The fan inlet box in an incubator's chamber is open underneath and needs a floor, so that the fans draw only through the slots in its front. Taking the chamber's rear wall and the height of the fans' centres as datum, the box is 265 mm wide inside and its front's inner face is 101.5 mm from the wall, and the bends between front and sides have an inside radius of 1.5 mm; its sides' lower edges fall from 13 mm below the centres at the front to 33 mm below at the wall. The wall has two 56 mm fan openings, 70 mm to each side of the middle, and two M3 threads 15 mm to each side and 20 mm below the centres; the box is fitted afterwards, from the front; allow for 80 °C, wiping with detergent and 70% ethanol, a 10 N push on the front edge, and 1,500 pieces a year.

This floor hangs from the wall alone, so the box can slide over it afterwards. It is a flat panel with one upright tab, laser-cut from 1.5 mm DC01, bent on the brake and powder-coated.

The panel is 264.4 mm wide, which leaves 0.3 mm at each side of the box, and its front edge stops 0.5 mm behind the box's front. Its front corners are rounded to 2 mm, which clears the box's bends by about 0.5 mm; square ones would cut 0.06 mm into the 1.5 mm radius, before any paint. It falls 20 mm over its depth, along the sides' lower edges. At the wall its underside is 5 mm below the fan openings.

The tab is 56 mm wide and 21 mm high. It stands between the fan openings, 14 mm clear of each, so it blocks no air.

The fold carries the whole panel. The 10 N push at about 103 mm and the panel's own 3.1 N at 51 mm make 1,190 N mm. Over 56 × 1.5² / 6 = 21 mm³ that is 57 MPa, which is low for this steel. A push at a front corner, 132 mm to one side, also twists the fold by 1,320 N mm. That adds 3 × 1,320 / (56 × 1.5²) = 31 MPa of shear, which makes about 79 MPa together, still low.

CAD program (build123d, mm):

```python
"""Air box floor, in the product's axes: x = 0 is midway between the fans, y = 536 the wall's front face (y grows to the rear), z = 370 the height of the fans' centres."""

from math import copysign, radians, tan
from build123d import *

UP = (0, 0, 1)
FRONT = (0, -1, 0)
RIGHT = (1, 0, 0)
HANDS = (-1, 1)
UNDER = (Align.CENTER, Align.CENTER, Align.MAX)
CLEAR = {3: 3.4, 4: 4.5, 5: 5.5, 6: 6.6}  # clearance holes
SHEET = 1.5
WALL_Y = 536
BOX_Y = 433
BOX_HALF = 134
BOX_LOW = 357
BOX_HEEL = 337


def at(point, way=UP, x=None):
    """A place whose z axis points along way."""
    return Plane(point, x_dir=x, z_dir=way).location


def both(half):
    """A symmetric outline from its right half."""
    return [*half, *((-x, y) for x, y in reversed(half))]


BOX_FALL = Vector(0, WALL_Y - BOX_Y - SHEET - 0.5, BOX_HEEL - BOX_LOW)
BOX_FLOOR = Plane(Vector(0, WALL_Y, BOX_HEEL) - BOX_FALL, RIGHT, Vector(RIGHT).cross(BOX_FALL))
BOX_FLOOR_SCREWS = [at((s * 15, WALL_Y - SHEET, BOX_HEEL + 13), FRONT) for s in HANDS]


def holes(places, d, depth=12, sink=None, point=False):
    """Holes from each place inward, countersunk if sink is given."""
    with BuildPart(mode=Mode.PRIVATE) as drill:
        Cylinder(d / 2, depth, align=UNDER)
        if sink:
            Cone(0, sink / 2, sink / 2, align=UNDER)
        if point:
            with Locations((0, 0, -depth)):
                Cone(0, d / 2, 0.3 * d, align=UNDER)
    add([place * drill.part for place in places], mode=Mode.SUBTRACT)


def plate(plane, outline, t):
    with BuildPart() as sheet:
        with BuildSketch(plane):
            Polygon(*outline, align=None)
        extrude(amount=t, dir=plane.z_dir)
    return sheet.part


def flange(plane, a, b, t, *legs, wider=0):
    """Folds the edge a-b of a sheet that lies on plane, to the left of a-b, with an inside radius of t and a relief
    at each end. Each leg is (angle, length), measured between the sharp corners of the face on plane."""
    a, b = (plane.from_local_coords(p) for p in (a, b))
    along, long = (b - a).normalized(), (b - a).length
    backs = [t * (2 if angle > 0 else 1) * tan(radians(abs(angle) / 2)) for angle, _ in legs] + [0]
    edge = Plane((a + b) / 2 + plane.z_dir * t / 2, along, along.cross(plane.z_dir)).offset(-backs[0])
    extrude(Face.make_rect(long + 6 * t, t, edge), backs[0] + t, edge.z_dir, mode=Mode.SUBTRACT)
    for k, (angle, leg) in enumerate(legs):
        centre = Pos(0, copysign(1.5 * t, angle))
        revolve(Face.make_rect(long, t, edge), Axis((edge.location * centre).position, along * -copysign(1, angle)), abs(angle))
        edge = Plane(edge.location * centre * Rot(-angle, 0, 0) * centre.inverse())
        flat = leg - backs[k] - backs[k + 1]
        extrude(Face.make_rect(long + 2 * wider, t, edge), flat, edge.z_dir)
        edge = edge.offset(flat)


plane, run, half = BOX_FLOOR, BOX_FALL, BOX_HALF - SHEET - 0.3
with BuildPart() as floor:
    add(plate(plane, both([(half, 0), (half, run.length - 0.6)]), SHEET))
    fillet(floor.edges().filter_by(Axis(plane.origin, plane.z_dir)).sort_by(Axis.Y)[:2], 2)  # the front corners, clear of the box's bends
    flange(plane, (28, run.length), (-28, run.length), SHEET, (run.get_angle(Vector(UP)), 21))
    holes(BOX_FLOOR_SCREWS, CLEAR[3], 3)

result = floor.part
```
